- A window in the flank of a toy car's body. Lamps behind it show through; unlit, it looks dark.
- Datum: the body's middle, x along the car, z = 0 at the seam between upper and lower shell.
- The opening straddles the seam: x from -53.1 to 51.1, 6.1 mm high. The shell walls are 1.8 mm thick.
- The outside continues the body's waist, whose half width is 26.5 mm at x = -53, 46.7 at x = -14 and about 24 at x = 51.
- A vee crease in both shells, 0.55 mm deep, crosses the opening at x = 23.
- Ribs inside the shells, 2.4 mm wide and only at x = -27 and x = 18, end 4.3 mm under the skin. The lamp board's face is 35.2 mm from the car's middle.
- Fingers push and pick at it; it must not come out. It goes in before the upper shell closes.
- The two flanks mirror each other. 400,000 a year.

Light must pass and fingers must not break it, so it is moulded in smoked polycarbonate. Its upper and lower halves are alike, so the same piece turned over fits the other flank and one mould serves both.

The visible band is 6 mm high. Behind it runs a flange 8.4 mm high and 1.1 mm thick, which overlaps the 6.1 mm opening by about 1.1 mm above and below. The flange lies 3.1 to 4.2 mm under the skin, 0.1 mm short of the ribs, so the closed shells trap the strip without screws or glue.

It can't come out, but on the ribs at x = -27 and x = 18 alone its ends give way. The rear end reaches 32 mm past the last rib, and 10 N at x = 48 bends a plain strip in by 10 × 32² × (32 + 51) / (3 × 2350 × 42) = about 3 mm, more than the wall's thickness. The shells' designer is therefore asked for two more such ribs on each flank of both shells, at x = -44 and x = 38, also ending 4.3 mm under the skin. They reach only 2 mm further in, to clear the main board. The strip's back is plain there and rests on them. The same push then bends it in by 10 × 12² × (12 + 28) / (3 × 2350 × 42) = 0.2 mm, as it bears on the rib at x = 38 and is held by the pads 28 mm ahead of that. Until the shells have these ribs, the ends still give way.

With a plain flange the band could also be picked proud. The wall's inside leans in by 0.5 mm at the flange's edge, which over the rear half leaves 3.1 - 1.8 - 0.5 = 0.8 mm of room before the flange. At the front end, where the body is rounder, about 0.5 mm is left. Pads on the flange's front, above and below the band, take that up: 0.6 mm thick at x = 12 and x = 44, and 0.3 mm at x = -49. They leave about 0.2 mm, so that the shells still close over them, and they stand clear of the ribs' roots.

The mould parts along the middle line. The band's outside therefore leans 7° away from that line both ways, which also follows the body. The shells' crease is cut across it so the line does not break at the window.

The part in CadQuery (millimetres):

```python
"""Light strip. The same piece serves both sides, turned over."""

import math
import cadquery as cq

DRAFT = 1
SKIN_DRAFT = 7
BODY_ROWS = [(-66, 12, 14.5, 15, 2.3, 2.3), (-62, 16.5, 16.3, 17, 2.25, 2.3), (-53, 26.5, 19, 19.8, 2.1, 2.35), (-42, 37.5, 22.2, 23, 2, 2.4), (-31, 43.5, 24.8, 25.6, 2.15, 2.55), (-14, 46, 27.2, 27.2, 2.65, 2.8),
             (0, 45, 27.8, 27.4, 3.1, 3), (18, 41, 26.8, 27.3, 3.5, 3.3), (38, 32, 23.5, 25, 3.35, 3.1), (50, 25, 20, 21.7, 2.9, 2.75), (62, 16.5, 16.3, 17.5, 2.3, 2.3), (66, 12, 14.5, 15.2, 2.3, 2.3)]
BLISTERS = {1: [(-25, 11.5, 26, 7.5, 0.09, 1.9), (42.5, 11, 14, 6.5, -0.14, 1.1)], -1: [(-25, 11.5, 26, 7, 0.06, 1.5), (42.5, 11.5, 14, 6.5, -0.1, 0.9)]}
SCORE_W = 2.2
SCORE_DEPTH = 0.55
CHEEK = (-12, 35, 27, 0.7)
STRIP_X, STRIP_H, STRIP_FLANGE_H, STRIP_T = (-53, 51), 6, 8.4, (3.1, 4.2)  # its flange lies between these depths
PADS, PAD_L = [(-49, 0.3), (12, 0.6), (44, 0.6)], 4  # on the flange's front, above and below the band: middle x and thickness; they stand clear of the shells' ribs


def tan(a):
    return math.tan(math.radians(a))


def blend(t):
    t = min(max(t, 0), 1)
    return t * t * (3 - 2 * t)


def body_row(x):
    """Half width, height, depth and both fullnesses at x, on curves through the rows that never overshoot them."""
    rates = [[(v - u) / (b[0] - a[0]) for u, v in zip(a, b)] for a, b in zip(BODY_ROWS, BODY_ROWS[1:])]
    slopes = [rates[0], *([2 * p * q / (p + q) if p * q > 0 else 0 for p, q in zip(a, b)] for a, b in zip(rates, rates[1:])), rates[-1]]
    k = min(max(sum(r[0] <= x for r in BODY_ROWS) - 1, 0), len(rates) - 1)
    h = BODY_ROWS[k + 1][0] - BODY_ROWS[k][0]
    t = (x - BODY_ROWS[k][0]) / h
    return [(1 + 2 * t) * (1 - t) ** 2 * a + t * (1 - t) ** 2 * h * p + t * t * (3 - 2 * t) * b + t * t * (t - 1) * h * q for a, b, p, q in zip(BODY_ROWS[k], BODY_ROWS[k + 1], slopes[k], slopes[k + 1])][1:]


def relief(x, z, side):
    """How far cheek and blisters stand out of the plain skin."""
    mid, long, high, step = CHEEK
    out = step * blend((1 - math.hypot(max(x - mid, 0) / long, z / high)) * long / 12 + 0.4) * blend((x - STRIP_X[0]) / long) * blend((high - 2 - z) / 12)
    for mid, level, long, high, lean, crown in BLISTERS[side]:
        out += crown * math.exp(-2.4 * (((x - mid) / long) ** 4 + ((z - level - lean * (x - mid)) / high) ** 2))
    return out


def waist(x, depth):
    """A point on the body's waist, sunk by a depth."""
    return (x, body_row(x)[0] + relief(x, 0, 1) - depth)


def strip_band(x0, x1, outer, inner, z):
    """An outline that follows the body's waist from x0 to x1, between two depths under the skin."""
    lines = []
    for depth in (outer, inner):
        spots = [x0 + (x1 - x0) * k / 30 for k in range(31)]
        lines.append([waist(x, depth * math.hypot(1, (body_row(x + 1)[0] - body_row(x - 1)[0]) / 2)) for x in spots])
    return (
        cq.Workplane("XY", origin=(0, 0, z))
        .spline(lines[0])
        .lineTo(*lines[1][-1])
        .spline(lines[1][-2::-1], includeCurrent=True)
        .close()
        .val()
    )


lean = STRIP_FLANGE_H / 2 * tan(DRAFT)
band = cq.Solid.makeLoft([
    strip_band(*STRIP_X, 0, STRIP_T[0] + 0.5, 0),
    strip_band(*STRIP_X, STRIP_H / 2 * tan(SKIN_DRAFT), STRIP_T[0] + 0.5, STRIP_H / 2),
], True)
flange = cq.Solid.makeLoft([
    strip_band(STRIP_X[0] + 1, STRIP_X[1] - 1, STRIP_T[0] - lean, STRIP_T[1], 0),
    strip_band(STRIP_X[0] + 1.1, STRIP_X[1] - 1.1, STRIP_T[0], STRIP_T[1] - lean, STRIP_FLANGE_H / 2),
], True)
strip = cq.Workplane(obj=band).union(flange)

for x, thick in PADS:  # they take up the room behind the shells' walls, so that the band can't be picked proud
    pad = cq.Solid.makeLoft([
        strip_band(x - PAD_L / 2, x + PAD_L / 2, STRIP_T[0] - thick - 0.05, STRIP_T[0] + 0.2, STRIP_H / 2 - 1),
        strip_band(x - PAD_L / 2 + 0.1, x + PAD_L / 2 - 0.1, STRIP_T[0] - thick, STRIP_T[0] + 0.2, STRIP_FLANGE_H / 2 - 0.2),
    ], True)
    strip = strip.union(pad)

crease, half = CHEEK[0] + CHEEK[1], SCORE_W / 2
vee = cq.Workplane("XY").polyline([waist(crease, SCORE_DEPTH), waist(crease + 2 * half, -SCORE_DEPTH), waist(crease - 2 * half, -SCORE_DEPTH)]).close().val()
score = cq.Solid.extrudeLinear(vee, [], cq.Vector(0, -STRIP_H * tan(SKIN_DRAFT), STRIP_H))
strip = strip.cut(score)  # the shells' crease runs on across it

result = strip.mirror("XY", union=True)
```
